We need 4,000 pistons a year for an air cylinder of 12 mm bore at up to 10 bar, each clamped with 3.5 kN on a 3.98 mm spigot. The rear face is the datum: a rod shoulder of 5.94 mm, its hole chamfered to 4.3, presses on it, and the hub of a magnet holder, 7.6 mm across at its face, presses from the front at 4.5 mm. The piston carries a two-way seal 12 x 8 x 1.4 with a crest 1 mm wide and shuts in a 4 x 1 O-ring against the spigot; at the rear end of the stroke an air port reaches 1.1 mm ahead of the datum, where the seal must not touch it, and the rod guides let the piston wander about 0.05 mm off centre.

The clamp sets the material: 3.5 kN on 13.2 mm² under the rod shoulder is 265 MPa, and drawn C360 brass yields near 310. The margin is thin, but the piece turns quickly and needs no plating.

At 11.8 mm the piston has 0.1 mm of room all round, twice its wander, so only the seal touches the bore. The seal groove is 1.6 mm wide on an 8 mm floor and starts 1.8 mm from the rear face. That puts the crest at 2.1 mm, about a millimetre clear of the port's edge.

The small O-ring lies in a recess at the front, 5.6 mm across and 1.3 deep, which the holder's hub closes. Around the spigot that leaves 0.81 mm for a 1 mm cord, a 19% squeeze. The hub still bears on 15 mm² outside the recess.

The model, in build123d:

```python
"""Piston. With the seal's groove outside and the O-ring's recess at +z"""

from build123d import *

BORE = 12
LEAD_IN = 0.3
EDGE = 0.15
CORD_GROOVE_W = 1.3
PISTON_D = 11.8
PISTON_L = 4.5
PISTON_BORE = 4
PISTON_GROOVE_D = 8
PISTON_GROOVE_W = 1.6
PISTON_GROOVE_AT = 1.8  # keeps the seal clear of the rear port
PISTON_RECESS_D = 5.6


def ring_section(inner_d, outer_d, start, width):
    """The half section of a plain ring or groove."""
    with BuildSketch(Plane.XZ) as section:
        with Locations((inner_d / 2, start)):
            Rectangle((outer_d - inner_d) / 2, width, align=Align.MIN)
    return section.sketch


def rims(part, *places):
    """The circular edges of a part at places (diameter, z)."""
    circles = part.edges().filter_by(GeomType.CIRCLE)
    return [edge for edge in circles for d, z in places if abs(2 * edge.radius - d) + abs(edge.arc_center.Z - z) < 0.001]


groove = ring_section(PISTON_GROOVE_D, BORE, PISTON_GROOVE_AT, PISTON_GROOVE_W)
with BuildPart() as piston:
    with BuildSketch():
        Circle(PISTON_D / 2)
    extrude(amount=PISTON_L)
    with Locations((0, 0, PISTON_L)):
        CounterBoreHole(PISTON_BORE / 2, PISTON_RECESS_D / 2, CORD_GROOVE_W)
    revolve(groove, Axis.Z, mode=Mode.SUBTRACT)
    chamfer(rims(piston, (PISTON_D, 0), (PISTON_D, PISTON_L), (PISTON_RECESS_D, PISTON_L)), LEAD_IN)
    chamfer(rims(piston, (PISTON_BORE, 0), (PISTON_BORE, PISTON_L - CORD_GROOVE_W)), EDGE)

result = piston.part
```
